Fingers screw onto this sliding jaw of a small air gripper, which moves 4.5 mm outward from its closed place in a greased, hard-anodised T-slot 12.07 mm wide and 8.47 mm high, with a 7.27 mm neck opening. In mm from the gripper's axis and the slot floor, jaw closed: a hardened wedge lobe, its T-head 6.6 × 2.6 on a web 2.6 wide and 2.9 long that joins it to the wedge's core, leans inward going up at 40° to the axis, and the head's middle crosses the floor at 12.5; two more such jaws sit at 120° round the axis; a cover lies at height 11 out to 11.5; the finger needs a seat 7 h7 wide at height 12.5 from 12 to 25, a central cross key 3 h7 × 1.5, a lengthwise groove 3.5 H7 and M3 threads at 15 and 22. The lobe pulls with 313 N; knocks bring 480 N of lift, 15 N m of roll and 12 N m of pitch or yaw. Yearly need: 1,500.

The guide and hook faces rub, and knocks are heavy, so I use 16MnCr5 with a hard case over a tough core. The jaw is milled soft from flat bar, hardened, then ground on foot, neck, key and finger groove.

The foot is 12 × 8.4 mm, which leaves 0.07 mm of running play. The neck's top, 10.7 mm above the sole, passes 0.3 mm under the cover. Its inner end starts 6.6 mm from the axis, so it is still under the cover when the jaw is open.

A wheel can't reach inside the slanted T-groove, so that is finished before hardening. It is 2.72 mm thick for the 2.6 mm head; the 0.12 mm of play allows for movement in the furnace. The lips that take the pull are 2.4 mm thick and thin out towards the top of the foot. Reliefs 0.2 mm deep beside the key let the wheel run out and a square-edged finger sit flat. Chamfers on the inner corners lead foot and neck into the slot; those on the foot also keep the closed jaws 0.7 mm apart.

The model, in CadQuery:

```python
"""Base jaw. Slides along +x; the origin is on the gripper's axis, level with the sole."""

import math
import cadquery as cq

BODY_H = 37.5
EDGE_BREAK = 0.3
M3 = 3
M3_DRILL = 2.5
DRILL_POINT = 140
COAT = 0.03  # hard anodising closes the slot by this much; SLOT_H is its height as cut
SLOT_Z, SLOT_H = 26.5, 8.5
FOOT_W, NECK_W = 12, 7
GUIDE_PLAY = 0.07  # in width and height, after the coat; 0.04 to 0.1 at the limits
COVER_GAP = 0.3
FOOT_H = SLOT_H - GUIDE_PLAY - COAT
JAW_END_R, SEAT_L = 25, 13
SEAT_H, KEY_H, KEY_W = 12.5, 1.5, 3
GROOVE_W = 3.5
NECK_IT7, KEY_IT7, GROOVE_IT7 = 0.015, 0.01, 0.012  # ISO 286; each is drawn and ground to the middle of its band
NECK_GROUND_W, KEY_GROUND_W, GROOVE_GROUND_W = NECK_W - NECK_IT7 / 2, KEY_W - KEY_IT7 / 2, GROOVE_W + GROOVE_IT7 / 2
KEY_RELIEF_W, KEY_RELIEF_DEPTH = 1.1, 0.2  # the wheel runs out here, so a square-edged finger lies on its seat
NECK_H = BODY_H - SLOT_Z - COVER_GAP  # passes under the cover
FINGER_HOLE_R, FINGER_THREAD, FINGER_DRILL_DEPTH = (15, 22), 5.5, 7
FINGER_SINK_D = 4.1  # a countersink over each thread scallops the seats
NOSE_R, NECK_START_R = 3.3, 6.6  # the neck's end stays under the cover with the jaw open
NOSE_LEAD, NECK_LEAD = 1, 0.8  # lead foot and neck into the slot
SEAT_MID_R = JAW_END_R - SEAT_L / 2
WEDGE_ANGLE = 40  # to the axis
HOOK_R = 12.5  # where the middle of the head crosses the slot floor, jaws closed; the T-groove then opens fully on top of the foot
HEAD_T = 2.6
HEAD_W = 6.6
LIP_T = 2.4
HOOK_PLAY = 0.12  # the T-groove is finished soft and may move 0.05 in hardening
HOOK_SIDE_GAP = 0.15
HOOK_MOUTH = 3.5


def polar(radius, angle, z=0):
    return (radius * math.cos(math.radians(angle)), radius * math.sin(math.radians(angle)), z)


def hook_plane(angle, floor_z):
    """Square to a lobe's slope: x runs across the lobe, y outward through its head, z up the slope."""
    lean = math.radians(WEDGE_ANGLE)
    return cq.Plane(
        origin=polar(HOOK_R, angle, floor_z),
        xDir=polar(1, angle - 90),
        normal=polar(-math.sin(lean), angle, math.cos(lean)),
    )


def point_length(d):
    return d / 2 / math.tan(math.radians(DRILL_POINT / 2))


def blind_hole(drill, drill_depth, d=None, depth=0, mouth=0):
    """A drilled hole down from z = 0 with its point; d and depth give a thread or reamed part, mouth its chamfer."""
    d = d or drill
    outline = [(0, 0), (d / 2 + mouth, 0)] + [(d / 2, -mouth)] * bool(mouth)
    outline += [(d / 2, -depth), (drill / 2, -depth)] * bool(depth)
    outline += [(drill / 2, -drill_depth), (0, -drill_depth - point_length(drill))]
    return cq.Workplane("XZ").polyline(outline).close().revolve(360, (0, 0), (0, 1))


finger_thread = blind_hole(M3_DRILL, FINGER_DRILL_DEPTH, M3, FINGER_THREAD)
groove_t = HEAD_T + HOOK_PLAY

# foot, with its long edges broken to clear the slot's corners
foot = (
    cq.Workplane("YZ")
    .workplane(offset=NOSE_R)
    .center(0, FOOT_H / 2)
    .rect(FOOT_W, FOOT_H)
    .extrude(JAW_END_R - NOSE_R)
    .edges("|X")
    .chamfer(EDGE_BREAK)
)

# neck, finger seat and cross key
seat_start = JAW_END_R - SEAT_L
key_start, key_end = SEAT_MID_R - KEY_GROUND_W / 2, SEAT_MID_R + KEY_GROUND_W / 2
side = [
    (NECK_START_R, 0),
    (JAW_END_R, 0),
    (JAW_END_R, SEAT_H - EDGE_BREAK),
    (JAW_END_R - EDGE_BREAK, SEAT_H),
    (key_end + KEY_RELIEF_W, SEAT_H),
    (key_end + KEY_RELIEF_W, SEAT_H - KEY_RELIEF_DEPTH),
    (key_end, SEAT_H - KEY_RELIEF_DEPTH),
    (key_end, SEAT_H + KEY_H),
    (key_start, SEAT_H + KEY_H),
    (key_start, SEAT_H - KEY_RELIEF_DEPTH),
    (key_start - KEY_RELIEF_W, SEAT_H - KEY_RELIEF_DEPTH),
    (key_start - KEY_RELIEF_W, SEAT_H),
    (seat_start + EDGE_BREAK, SEAT_H),
    (seat_start, SEAT_H - EDGE_BREAK),
    (seat_start, NECK_H),
    (NECK_START_R, NECK_H),
]
neck = cq.Workplane("XZ").polyline(side).close().extrude(NECK_GROUND_W / 2, both=True)
jaw = foot.union(neck)

# lead-ins on the inner corners of foot and neck
nose_leads = (
    cq.Workplane("XY")
    .pushPoints([(NOSE_R, way * FOOT_W / 2) for way in (1, -1)])
    .polygon(4, 2 * NOSE_LEAD)
    .extrude(FOOT_H)
)
neck_leads = (
    cq.Workplane("XY")
    .workplane(offset=FOOT_H)
    .pushPoints([(NECK_START_R, way * NECK_GROUND_W / 2) for way in (1, -1)])
    .polygon(4, 2 * NECK_LEAD)
    .extrude(NECK_H)
)
jaw = jaw.cut(nose_leads).cut(neck_leads)

# the lengthwise groove splits the key into two teeth, chamfered all round; finger threads
groove = cq.Workplane("XY", origin=(SEAT_MID_R, 0, NECK_H)).box(
    SEAT_L, GROOVE_GROUND_W, SEAT_H, centered=(True, True, False)
)
jaw = jaw.cut(groove).faces(">Z").edges().chamfer(EDGE_BREAK)
finger_sink = cq.Workplane(
    obj=cq.Solid.makeCone(FINGER_SINK_D / 2, 0, FINGER_SINK_D / 2, dir=cq.Vector(0, 0, -1))
)
for r in FINGER_HOLE_R:
    jaw = jaw.cut(finger_thread.translate((r, 0, NECK_H)))
    jaw = jaw.cut(finger_sink.translate((r, 0, SEAT_H)))

# slanted nose and T-groove for the wedge's lobe
hook = (
    cq.Workplane(hook_plane(0, 0))
    .rect(HEAD_W + 2 * HOOK_SIDE_GAP, groove_t)
    .extrude(JAW_END_R, both=True)
    .moveTo(0, -(groove_t + LIP_T) / 2)
    .rect(HOOK_MOUTH, groove_t + LIP_T)
    .extrude(JAW_END_R, both=True)
    .moveTo(0, -groove_t / 2 - LIP_T - FOOT_W / 2)
    .rect(2 * FOOT_W, FOOT_W)
    .extrude(JAW_END_R, both=True)
)
result = jaw.cut(hook)
```
